The carrying handle of a pool robot is a hollow bar, open below, and this part closes it where the fingers pull, with up to 150 N. The opening is a gently curved slot 137 mm long and about 17 mm wide, its ends 5 mm further back than its middle; inside are four bosses for 2.9 mm screws, 26 and 60 mm either side of the middle, the outer pair 2.7 mm further back, and five ribs at 0, ±13 and ±43 mm that end 2.2 mm below the boss faces. The bar's rear wall ends level with the ribs, above the slot's rear edge, so there this part forms the bar's lower corner. The robot's body lies 33 mm below the boss faces, and a hand needs at least 25 mm of that. It gets sun, chlorine and wet hands; 20,000 a year.

Fingers pull upward, so the load should go straight into the bar and leave the screws alone. The plate therefore bears on the five ribs, and its own four bosses bear on the handle's. The longest stretch between supports is 17 mm. With 150 N spread over the length, 2.8 mm of thickness bends with only about 2 MPa.

Its underside lies 5 mm below the boss faces, which leaves 28 mm for the hand. The outline follows the curved slot, and its edges slope 6° inward toward the fingers. The fingers bend round the underside's rear edge with up to 150 N, and a sharp rim would cut into them, so the rim has a 2 mm radius all round. That takes the lower 1.8 mm of the edge's height; the upper 1 mm keeps the outline that closes the slot.

The screw heads sink into 5.8 mm counterbores and stay 0.8 mm below the surface, where fingers do not feel them. Under each head 1.8 mm of plastic is clamped. ASA stands the sun, and the part is a plain injection moulding without slides.

The model, in CadQuery:

```python
"""Handle grip, in the robot's frame: x = 0 is the slot's middle, +y points to the back, and the handle's boss faces are at z = 210."""

import math
import cadquery as cq

SIDES = (-1, 1)  # the right and the left side; the robot's front is at -y
CLEAR = {2.9: 3.3, 3: 3.4, 3.5: 4, 4: 4.5, 4.2: 4.7}
GRIP_X = 68
GRIP_Z = 205
GRIP_T = 2.8
GRIP_RIM_R = 2  # round the underside, for the fingers
GRIP_EDGES = [(GRIP_X, -127.9), (55, -130.2), (35, -131.8), (0, -132.3)], [(GRIP_X, -142.6), (55, -144.9), (35, -147.1), (0, -148.2)]
GRIP_SCREWS = ((26, -140), (60, -137.3))
GRIP_BOSS_Z = 210


def slope(degrees):
    return math.tan(math.radians(degrees))


def both(places):
    """Places on the left and their twins on the right."""
    return [(s * x, y) for x, y in places for s in SIDES]


def level(z):
    return cq.Workplane("XY", origin=(0, 0, z))


def outline(inner, outer, z):
    """A closed wire: a spline along each long edge, joined by straight ends."""
    return (
        level(z)
        .moveTo(*inner[0])
        .spline(inner[1:], includeCurrent=True)
        .lineTo(*outer[0])
        .spline(outer[1:], includeCurrent=True)
        .close()
        .val()
    )


def inset(ring, by):
    """The same counterclockwise outline, moved inward."""
    moved = []
    for a, p, b in zip(ring[-1:] + ring, ring, ring[1:] + ring[:1]):
        m, n = (cq.Vector(u[1] - v[1], v[0] - u[0]).normalized() for u, v in ((a, p), (p, b)))
        shift = (m + n) * (by / (1 + m.dot(n)))
        moved.append((p[0] + shift.x, p[1] + shift.y))
    return moved


def grip_outline():
    inner, outer = (line + [(-x, y) for x, y in line[-2::-1]] for line in GRIP_EDGES)
    return inner, outer[::-1]


def make_handle_grip():
    """Closes the handle from below, where the fingers lie, 28 over the robot's body."""
    inner, outer = grip_outline()
    low = inset(inner + outer, GRIP_T * slope(6))
    n = len(inner)
    body = cq.Solid.makeLoft(
        [outline(inner, outer, GRIP_Z + GRIP_T), outline(low[:n], low[n:], GRIP_Z)], True
    )
    grip = cq.Workplane(obj=body).faces("<Z").edges().fillet(GRIP_RIM_R)

    screws = both(GRIP_SCREWS)
    bosses = level(GRIP_Z + 1).pushPoints(screws).circle(8.4 / 2).extrude(GRIP_BOSS_Z - GRIP_Z - 1, taper=1)

    # the screw heads' pockets are 5.8 across at the top and widen downward
    depth = GRIP_BOSS_Z - 1.8 - (GRIP_Z - 1)
    pockets = level(GRIP_Z - 1).pushPoints(screws).circle(5.8 / 2 + depth * slope(0.6)).extrude(depth, taper=0.6)
    holes = level(GRIP_Z).pushPoints(screws).circle(CLEAR[2.9] / 2).extrude(GRIP_BOSS_Z + 1 - GRIP_Z)

    return grip.union(bosses).cut(pockets).cut(holes)


result = make_handle_grip()
```
